A drive under a running robot's knee moves the foot by a rod to the heel. Design the rod's body, without its ends.

- The two ball centres must be 368 mm apart, and adjustable when the joint is set up.
- Each end takes a bought rod end with a male M8 stud. The stud's tip is 36 mm from the ball's centre, and the lock nut needs the body to begin 24 mm from it.
- The drive gives up to 93 N m on a 64 mm crank. With the foot at the ends of pitch and roll together the rod acts on only 43 mm of it, so it is pushed and pulled with up to 2.2 kN.
- It swings with the shank, so low mass counts. Road dust and spray reach it.
- 120 a year.

As a push rod 368 mm long between its balls, this piece is sized by buckling. A 12 mm bar of 7075 has a second moment of 1,018 mm⁴ and buckles at π² × 71,000 × 1,018 / 368² = 5.3 kN, which is 2.4 times the load. A 10 mm bar would buckle at 2.5 kN and leave only 1 mm of wall round an M8 thread; 12 mm leaves 2 mm.

The body is 368 − 2 × 24 = 320 mm long. It is round bar, sawn to length, threaded at both ends, milled with two flats and anodised black. On a plain round bar a spanner finds no hold, and the lock nuts can't be tightened properly when the joint is set up. The flats are 10 mm across and 10 mm long, and begin 25 mm from the upper end; the drilled hole ends at 19 mm, so the bar is solid there and keeps 104 mm².

The threads are 16 mm deep. The studs go in by 12 mm, so there are 4 mm at each end for shortening the rod when the foot is set level. At the threads the ring of metal is 63 mm², and 2.2 kN of pull makes 35 MPa.

CAD program (CadQuery, mm):

```python
"""Upper ankle rod. From the upper ball at z = 0 downward."""

import cadquery as cq

PITCH = {2: 0.4, 3: 0.5, 4: 0.7, 5: 0.8, 6: 1, 8: 1.25}
ANKLE_RODS = {"upper": 368, "lower": 288}  # between the balls
ROD_NECK = 24
ROD_D = 12
ROD_FLATS = (10, 10, 25)  # for a spanner: across, length, and distance from the upper end


def tap(body, face, size, depth):
    """Blind threads, with the core hole drilled on past them."""
    return (
        body.faces(face).workplane(origin=(0, 0, 0))
        .hole(size, depth)
        .faces(face).workplane(origin=(0, 0, 0))
        .hole(round(size - PITCH[size], 1), depth + 2.5 * PITCH[size])
    )


which = "upper"

top, bottom = -ROD_NECK, ROD_NECK - ANKLE_RODS[which]
rod = cq.Workplane("XY", origin=(0, 0, bottom)).circle(ROD_D / 2).extrude(top - bottom)
rod = tap(rod, ">Z", 8, 16)
rod = tap(rod, "<Z", 8, 16)

across, long, below = ROD_FLATS
flats = (
    cq.Workplane("XY", origin=(0, 0, top - below))
    .rarray(across + ROD_D, 1, 2, 1)
    .rect(ROD_D, ROD_D)
    .extrude(-long)
)

result = rod.cut(flats)
```
